Needed: 100,000 pinions a year for the motor of a small servo. The shaft is 1.5 mm across, knurled, and stands 2.4 mm out of the motor's boss. The pinion drives an acetal wheel of 51 teeth, module 0.3, 20 degrees, shift −0.69, root diameter 14.2 mm, at 9.15 mm centres; the wheel lies from 0.8 to 1.9 mm above the boss and must turn 5.1 times slower. The motor runs at up to 16,600 rpm, reverses often, and gives at most 5.6 mN m when stalled; the air is at up to 70 °C.

Ten teeth give the 5.1:1, but leave little metal round the shaft: from a root diameter of 2.46 mm to a bore of 1.45 mm the wall is 0.5 mm. Plastic that thin would creep and lose its grip when warm. Free-cutting brass keeps the 0.05 mm press.

The blank is turned and drilled from rod, then hobbed on its bore so that the teeth run true to the shaft.

The teeth are shifted outward by 0.35 module. This thickens their roots and reduces the undercut of so small a pinion. Their tips, at 3.85 mm, clear the wheel's root by 0.12 mm. The tooth force is small: 5.6 mN m / 1.5 mm = 3.7 N.

The pinion is 2.0 mm long. It starts 0.4 mm above the boss and overlaps the wheel at both faces, so the wheel's end play does not shorten the contact. A lead-in at the lower end of the bore starts the press.

CAD program (FreeCAD, mm):

```python
"""Motor pinion. Its lower end is at z = 0, which lies 0.4 mm above the motor's boss."""

import math
import FreeCAD as App
import Part
from FreeCAD import Vector

LEAD_IN = 0.3
MOTOR_PINION = dict(module=0.3, teeth=10, pressure_angle=20, shift=0.35, tip_d=3.85, root_d=2.46)
ROOT_BLEND = 0.3  # height of the blend at a tooth's root, in modules
MOTOR_PINION_H = 2.0
MOTOR_PINION_BORE = 1.45


def teeth_outline(module, teeth, pressure_angle, shift, tip_d, root_d):
    """An involute spur gear with rounded roots; a tooth lies on +x."""
    angle = math.radians(pressure_angle)
    base, tip, root = module * teeth / 2 * math.cos(angle), tip_d / 2, root_d / 2
    foot = root + ROOT_BLEND * module
    start = max(foot, base)
    radii = [start + (tip - start) * (k / 4) ** 1.5 for k in range(5)]
    pitch, edges = 2 * math.pi / teeth, []

    def point(r, middle, side):
        roll = math.acos(min(base / r, 1))
        half = (math.pi / 2 + 2 * shift * math.tan(angle)) / teeth + math.tan(angle) - angle - math.tan(roll) + roll
        return Vector(r * math.cos(middle + side * half), r * math.sin(middle + side * half), 0)

    for k in range(teeth):
        middle = k * pitch
        for side in (-1, 1):
            flank = Part.BSplineCurve()
            flank.interpolate([point(r, middle, side) for r in radii])
            edges.append(flank.toShape())
            if foot < base:
                edges.append(Part.LineSegment(point(foot, middle, side), point(base, middle, side)).toShape())
        edges.append(Part.Arc(*(point(tip, middle, side) for side in (-1, 0, 1))).toShape())
        blend_ends = []
        for tooth, side in ((middle, 1), (middle + pitch, -1)):  # a blend from each flank down to the root circle
            flank_end = point(foot, tooth, side)
            heading = (flank_end - point(foot + 0.001, tooth, side)).normalize()
            across = Vector(heading.y, -heading.x, 0) * side
            blend = (foot**2 - root**2) / (2 * (root - flank_end.dot(across)))
            centre = flank_end + across * blend
            inward = Vector(centre).normalize()
            blend_middle = centre - (across + inward).normalize() * blend
            blend_ends.append(inward * root)
            edges.append(Part.Arc(flank_end, blend_middle, blend_ends[-1]).toShape())
        root_middle = (blend_ends[0] + blend_ends[1]).normalize() * root
        edges.append(Part.Arc(blend_ends[0], root_middle, blend_ends[1]).toShape())
    return Part.Face(Part.Wire(Part.sortEdges(edges)[0]))


pinion = teeth_outline(**MOTOR_PINION).extrude(Vector(0, 0, MOTOR_PINION_H))
r = MOTOR_PINION_BORE / 2
pinion = pinion.cut(Part.makeCylinder(r, MOTOR_PINION_H))
pinion = pinion.cut(Part.makeCone(r + LEAD_IN / 2, r, LEAD_IN / 2))

result = pinion
Part.show(result)
```
